- Gives the tip of an artificial little finger its grip.
- It lies on a flat seat in a hard fingertip. The seat is about 13.4 mm wide at its widest.
- Datum: lower end of the seat. For the first 3.5 mm the seat is a ramp, which falls from 1.8 mm high at the datum to the flat. Just below the datum the fingertip's own face stands about 1.9 mm above the level of the flat, in the middle.
- The seat has a pocket 3.1 wide and 4.7 deep, from 10.35 to 17.05 mm. A 1.7 mm screw crosses it, 14.4 mm along and 2.7 mm below the seat.
- Load: 17 N, pressed on or dragging along it.
- It touches skin, oil and food, and wears: the clinic must be able to replace it.
- 250 a year.

NBR stands up to oil and grips when dry, and a small press mould is cheap enough for 250 pads a year.

The pad is 19.0 mm long and 13.2 mm at its widest, so it covers the seat almost to its edges, but for the first 1.6 mm of the ramp. It is 4.5 mm high in the middle and closes in a dome at its upper end, so there is no edge to catch on cloth there.

Glue alone would make replacement a scraping job. A key 3 mm wide and 6.6 mm long reaches 4.6 mm down into the pocket, and the screw passes through a 1.8 mm hole in it. If the key took the whole 17 N in shear, it would see 17 / (3 x 6.6) = 0.9 MPa. The underside of the lower end is cut to the seat's ramp. The pad begins 1.6 mm up the seat, where the ramp is still 1.8 x (3.5 - 1.6) / 3.5 = 1.0 mm high, and is itself 1.8 mm high there. So its lip is 0.8 mm thick, and ends 0.1 mm below the fingertip's 1.9 mm face, which shields it. A lip as thick at the datum would end 1.8 + 0.8 = 2.6 mm high: it would stand 0.7 mm proud, 10.4 mm from the key, where dragging can peel it up.

The price is a groove before the lip, 1.6 mm long and up to 0.9 mm deep. Food and dirt gather in it, so it has to be wiped out, and a thin edge pressed into it can still catch the lip.

CAD program (build123d, mm):

```python
"""Little pad.

Z = 0 is the lower end of the seat, and Z runs along it. The seat's flat is Y = 0, and the pad stands up from it toward -Y.
u is the height above the flat (-Y), w the way along the seat (Z), v the way across it (X).
"""

import math
from bisect import bisect
from collections import namedtuple
from itertools import accumulate
from build123d import *

PAD_SCREW = (-2.7, 14.4)
PAD_RAMP = (1.8, 3.5)  # how high and long its seat rises at the lower end
LITTLE_PAD_ROWS, LITTLE_PAD_DOME = [(1.6, 6, 1.8), (3.5, 6.5, 4), (7, 6.6, 4.5), (13, 6.2, 3.9), (20.6, 5.7, 3)], 6  # w, half width, height; it begins part way up the ramp, so that its lip ends just under the fingertip's face
PAD_KEY = (10.4, 17, 4.6, 3)  # from, to, deep, wide
BUTTON_THREAD = 12
BUTTON_PITCH = 0.75
PITCH = {1.6: 0.35, 2: 0.4, 2.5: 0.45, 3: 0.5, 4: 0.7, 10: 1.5, BUTTON_THREAD: BUTTON_PITCH}
SIDE = Plane((0, 0, 0), x_dir=(0, -1, 0), z_dir=(-1, 0, 0))  # sketches in (u, w)
UP = Plane((0, 0, 0), x_dir=(0, 0, 1), z_dir=(0, 1, 0))  # lofts along Z
NX = (-1, 0, 0)


def at(u, w, v=0):
    return Vector(v, -u, w)


def outline(corners):
    """A flat face through corners (x, y) or (x, y, radius)."""
    points, ends = [Vector(*c[:2]) for c in corners], []
    for k, corner in enumerate(corners):
        p = points[k]
        a, b = (points[k - 1] - p).normalized(), (points[(k + 1) % len(points)] - p).normalized()
        radius, half = corner[2] if len(corner) > 2 else 0, math.radians(a.get_angle(b)) / 2
        run = radius / math.tan(half)
        ends.append((p + a * run, p + (a + b).normalized() * (radius / math.sin(half) - radius) if radius else None, p + b * run))
    edges = []
    for (start, middle, end), following in zip(ends, ends[1:] + ends[:1]):
        if middle is not None:
            edges.append(Edge.make_three_point_arc(start, middle, end))
        if (following[0] - end).length > 1e-6:
            edges.append(Edge.make_line(end, following[0]))
    face = Face(Wire(edges))
    return face if face.normal_at().Z > 0 else -face


def spun(profile):
    """A solid of revolution about Z through (radius, z)."""
    return Solid.revolve(Face(Wire.make_polygon([(r, 0, z) for r, z in profile])), 360, Axis.Z)


def toward(point, way):
    """The place at a point whose Z looks that way."""
    return Plane(Vector(point), z_dir=Vector(way)).location


Bore = namedtuple("Bore", "kind at way d depth lead blind point", defaults=(0, False, 0.18))


def pilot_of(bore):
    """Diameter and depth of the drill that goes before a tap or a reamer."""
    if bore.kind == "tap":
        return round(bore.d - PITCH[bore.d], 2), bore.depth + 2 * PITCH[bore.d] * bore.blind
    if bore.kind == "ream":
        return round(math.floor((bore.d - 0.1) * 10 + 1e-6) / 10, 2), bore.depth + 0.6 * bore.blind
    return bore.d, bore.depth


def bores(table):
    """Cuts a table of holes into the part that is being built."""
    for bore in table:
        r, (core, deep) = bore.d / 2, pilot_of(bore)
        profile = [(0, 0), (r + bore.lead, 0), (r, bore.lead)] if bore.lead else [(0, 0), (r, 0)]
        profile.append((r, bore.depth))
        if deep > bore.depth:
            profile += [(core / 2, bore.depth), (core / 2, deep)]
        profile.append((0, deep + bore.point * core * (bore.blind and bore.kind != "flat")))
        add(toward(bore.at, bore.way) * spun(profile), mode=Mode.SUBTRACT)


def across(point, kind, d, half, lead=0):
    """A hole right through a piece that is 2 x half wide, at (u, w)."""
    return Bore(kind, at(*point, half), NX, d, 2 * half, lead)


def section(x, y0, y1, z0, z1, n, mid, side):
    """The outline across X at x: y0 to y1 wide at height mid, z0 to z1 high. n: 2 an ellipse, 3 full, 6 nearly square, above and below."""
    y, half, edges = (y0 + y1) / 2, (y1 - y0) / 2, []
    for high, power in zip((z1 - mid, z0 - mid), n):
        if abs(high) < 1e-6:
            edges.append(Edge.make_line((x, y1, mid), (x, y0, mid)))
            continue
        turns = [k * math.pi / 400 for k in range(401)]
        rise = [abs(math.sin(t)) ** (2 / power) if 0 < k < 400 else 0 for k, t in enumerate(turns)]
        fine = [(y + half * math.copysign(abs(math.cos(t)) ** (2 / power), math.cos(t)), mid + high * r) for t, r in zip(turns, rise)]
        run = [0, *accumulate(math.dist(a, b) for a, b in zip(fine, fine[1:]))]
        spots = [(bisect(run, s := run[-1] * k / 12) - 1, s) for k in range(1, 12)]
        points = [fine[0], *([p + (q - p) * (s - run[i]) / (run[i + 1] - run[i]) for p, q in zip(fine[i], fine[i + 1])] for i, s in spots), fine[-1]]
        ways = [Vector(0, 0, math.copysign(run[-1] / 12, way * high)) for way in (1, -1)]
        edges.append(Edge.make_spline([Vector(x, *p) for p in points], ways, parameters=list(range(13)), scale=False))
    return Wire([edges[side < 0], Edge.make_line((x, y0, mid), (x, y1, mid))] if side else edges)


def domed(before, row, depth):
    """Rows that close the last one in a dome, which leans as the body does."""
    x, y0, y1, z0, z1, n, mid = row
    y, lean, rows = (y0 + y1) / 2, (mid - before[6]) / (x - before[0]), []
    for f in (0.97, 0.93, 0.87, 0.8, 0.7, 0.6, 0.5, 0.4, 0.3, 0.2, 0.12):
        short = depth * (1 - math.sqrt(1 - f * f))
        centre = mid - lean * short
        rows.append((x - short, y + (y0 - y) * f, y + (y1 - y) * f, centre + (z0 - mid) * f, centre + (z1 - mid) * f, n, centre))
    return rows


def even(rows, count):
    """Rows at even steps, on curves that pass through the given ones and never overshoot them."""
    flat = [(*r[:5], *r[5], r[6]) for r in rows]
    steps = [math.hypot(b[0] - a[0], max(abs(v - u) for u, v in zip(a[1:5], b[1:5]))) for a, b in zip(flat, flat[1:])]
    rates = [[(v - u) / h for u, v in zip(a, b)] for a, b, h in zip(flat, flat[1:], steps)]
    slopes = [rates[0], *([2 * p * q / (p + q) if p * q > 0 else 0 for p, q in zip(a, b)] for a, b in zip(rates, rates[1:])), rates[-1]]
    out = []
    for i in range(count):
        s, k = i * sum(steps) / (count - 1), 0
        while k < len(steps) - 1 and s > steps[k]:
            s, k = s - steps[k], k + 1
        t, h = s / steps[k], steps[k]
        r = [(1 + 2 * t) * (1 - t) ** 2 * a + t * (1 - t) ** 2 * h * p + t * t * (3 - 2 * t) * b + t * t * (t - 1) * h * q for a, b, p, q in zip(flat[k], flat[k + 1], slopes[k], slopes[k + 1])]
        out.append((*r[:5], (r[5], r[6]), r[7]))
    return out


def body(rows, wall=0.0, dome=0, side=0, count=20):
    """A smooth solid along Z through rows (z, x0, x1, y0, y1, fullness behind and in front, y of the widest line).
    wall: the room inside, which runs past an open end (or, negative, a skin outside). side: only what lies behind (1) or before (-1) the widest line."""
    if wall:
        near = [(rows[max(k - 1, 0)], rows[min(k + 1, len(rows) - 1)]) for k in range(len(rows))]
        rows = [(r[0], *(r[i] + wall * math.hypot(1, (b[i] - a[i]) / (b[0] - a[0])) * (1 if i % 2 else -1) for i in range(1, 5)), *r[5:]) for r, (a, b) in zip(rows, near)]
        rows = [(rows[0][0] - 0.5, *rows[0][1:]), *rows[1:-1], (rows[-1][0] + (-wall if dome else 0.5), *rows[-1][1:])]
    if dome:
        rows = rows[:-1] + domed(*rows[-2:], dome - wall)
    return Solid.make_loft([UP * section(*r, side) for r in even(rows, count)])


def flexed(point, degrees=0):
    """The place at (u, w), flexed by an angle."""
    return Pos(at(*point)) * Rot(degrees, 0, 0)


rows = LITTLE_PAD_ROWS
dome = LITTLE_PAD_DOME
key = PAD_KEY
screw = PAD_SCREW
ramp = PAD_RAMP
face = None
full = 2.2

with BuildPart() as part:
    add(body([(w, -half, half, -high, 0, (full, full), 0) for w, half, high in rows], dome=dome))
    if face:
        with Locations(flexed(*face)):
            Box(24, 10, 40, align=(Align.CENTER, Align.MAX, Align.CENTER), mode=Mode.SUBTRACT)
    if ramp:
        with BuildSketch(SIDE):
            add(outline([(-ramp[0], 2 * ramp[1]), (2 * ramp[0], -ramp[1]), (-ramp[0], -ramp[1])]))
        extrude(amount=12, both=True, mode=Mode.SUBTRACT)
    with Locations((0, -0.5, key[0])):
        Box(key[3], key[2] + 0.5, key[1] - key[0], align=(Align.CENTER, Align.MIN, Align.MIN))
    if screw:
        bores([across(screw, "drill", 1.8, key[3] / 2)])

result = part.part
```
